A small circuit board with the front button's switch stands inside a cat toy, and its two wires run to it along the floor. Please design the cover that keeps claws off wires, plug and board, and keeps the board in its notches. It goes on from above, on to a black HIPS floor.

Sizes are from the toy's axis, forward, and from the floor, up:
- Two channel walls, 9.4 mm over their outer faces and 4.8 mm high, run from 76 to 102 mm.
- The board is 22 mm wide and 1.6 mm thick. Its front face leans from 125.2 mm out at 8.9 mm height to 123.6 mm out at 29.8 mm. Side stops beside it measure 25.3 mm overall. Two ribs, from 115 mm out and 28.8 mm high, support it from behind and hold its foot in notches 2.5 mm deep.
- The switch faces forward, its top 26 mm up, and must stay free.
- Rounded wall roots leave 78.3 to 127.6 mm free. An arm passes 41 mm up.

Wires enter at the rear. Yearly need: 100,000.

Nothing heavy rests on this cover, so a thin HIPS moulding is enough, and it glues well to the HIPS floor. Walls are 1.4 mm, or 1.3 mm at the channel's sides, with inside corners rounded by 0.7 mm.

It has two parts. A low channel, 9.6 mm wide inside, fits over the floor's channel walls with 0.1 mm a side, so these also place it. A hood, 28 mm wide inside, covers the board, its stops, and the bend of the wires behind the plug.

The hood's roof lies 0.3 mm above the board, so the board cannot climb out of its notches. A 2.2 mm lip hangs from the roof just in front of the board's top edge and stops it from tipping forward. Below the lip the front is open for the switch.

Both open ends lean by 4 degrees. The mould's halves shut on each other there, and upright faces would scrape.

CAD program (CadQuery, mm):

```python
"""Lead cover, where it stands in the toy: the floor's top is at z = 5, and forward from the toy's axis is -Y."""

from math import atan2, cos, radians, sin, tan
import cadquery as cq

FINE_DRAFT = 0.6  # ribs, bores and tall thin walls
SHUT_OFF = 4  # where the halves of a mould shut on each other
WIDTH = 280
HEIGHT = 75
SIDES = 9
SIDE = 360 / SIDES
WALL = 2
SKIRT_Z = 5  # lower edge of the shell, on the base's floor
TOP_CORNER_R = 126.5  # inside
LOW_CORNER_R = (WIDTH / 2 - WALL) / sin(radians(2 * SIDE))  # inside
NOSE_Y = 23.5
KEY_BOARD, KEY_BOARD_Y, KEY_BOARD_Z = (22, 21), -3.5, -7.8  # size, middle below the front button's, front face behind the toy's front
FLOOR_TOP = SKIRT_Z
CAM_R = 76
CHANNEL_W, CHANNEL_H, CHANNEL_WALL, CHANNEL_END = 7, 5.5, 1.2, 102  # the button's lead passes with its plug
HOOD_W, HOOD_R, HOOD_WALL, HOOD_LIP = 28, 127.5, 1.4, 2.2  # over the button board
HOOD_ROUND, HOOD_START = HOOD_WALL / 2, 78.4  # the lead cover's inside corners, and its rear end
LOW_FLAT_R = LOW_CORNER_R * cos(radians(SIDE / 2))
FRONT_LEAN = atan2(LOW_FLAT_R - TOP_CORNER_R, HEIGHT - WALL - SKIRT_Z)
FACET = cq.Plane(
    origin=(0, -LOW_FLAT_R - WALL / cos(FRONT_LEAN), SKIRT_Z),
    xDir=(1, 0, 0),
    normal=(0, -cos(FRONT_LEAN), sin(FRONT_LEAN)),
)
KEY_BOARD_HEAD = FACET.toWorldCoords((0, NOSE_Y + KEY_BOARD_Y + KEY_BOARD[1] / 2, KEY_BOARD_Z))  # upper edge of its front face
HOOD_Z = KEY_BOARD_HEAD.z + 0.3


def pad(x, y, z0, z1, draft=FINE_DRAFT):
    """A rib or pocket, x by y at z0, that narrows toward z1."""
    less = 2 * abs(z1 - z0) * tan(radians(draft))
    return (
        cq.Workplane("XY", origin=(0, 0, z0))
        .rect(x, y)
        .workplane(offset=z1 - z0)
        .rect(x - less, y - less)
        .loft(ruled=True)
    )


def lead_ends():
    """The lead cover's two open ends, as planes that face inward; they lean for the mould."""
    lean = radians(SHUT_OFF)
    return [
        cq.Plane(origin=(0, -r, FLOOR_TOP), xDir=(1, 0, 0), normal=(0, way * cos(lean), -sin(lean)))
        for r, way in ((HOOD_R, 1), (HOOD_START, -1))
    ]


def lead_room():
    """The room under the lead cover: the channel, the hood, and its open front under the lip."""
    back, lip = CHANNEL_END + HOOD_WALL / 2 + HOOD_WALL / 2, -KEY_BOARD_HEAD.y + 0.6
    rooms = (
        (CHANNEL_W + 2 * CHANNEL_WALL + 0.2, CAM_R, back + 2, FLOOR_TOP + CHANNEL_H),
        (HOOD_W, back, lip, HOOD_Z),
        (HOOD_W, lip - 3, HOOD_R + 2, HOOD_Z - HOOD_LIP),
    )
    passage, hood, mouth = (
        pad(wide, end - start, FLOOR_TOP, top)
        .translate((0, -(start + end) / 2, 0))
        .edges("not <Z")
        .fillet(HOOD_ROUND)
        for wide, start, end, top in rooms
    )
    return passage.union(hood).union(mouth)


front, rear = lead_ends()
cover = (
    pad(HOOD_W + 2 * HOOD_WALL, HOOD_R + 1 - CHANNEL_END, FLOOR_TOP, HOOD_Z + HOOD_WALL)
    .translate((0, -(CHANNEL_END + HOOD_R + 1) / 2, 0))
    .cut(cq.Workplane(front).rect(100, 100).extrude(-50))
    .edges("not <Z")
    .edges("not <Y")  # the roof's edges and the rear uprights
    .fillet(HOOD_ROUND + HOOD_WALL)
)
channel = (
    pad(CHANNEL_W + 2 * (CHANNEL_WALL + HOOD_WALL), CHANNEL_END + 1 - CAM_R, FLOOR_TOP, FLOOR_TOP + CHANNEL_H + HOOD_WALL)
    .translate((0, -(CAM_R + CHANNEL_END + 1) / 2, 0))
    .edges(">Z")
    .edges(cq.selectors.LengthNthSelector(-1))
    .fillet(HOOD_ROUND + HOOD_WALL)
    .cut(cq.Workplane(rear).rect(100, 100).extrude(-50))
)
neck = cq.selectors.BoxSelector(
    (-CHANNEL_W, -CHANNEL_END - 0.2, FLOOR_TOP + 1),
    (CHANNEL_W, -CHANNEL_END, HOOD_Z / 2),
)
cover = cover.union(channel).edges(neck).fillet(HOOD_ROUND).cut(lead_room())

result = cover
```
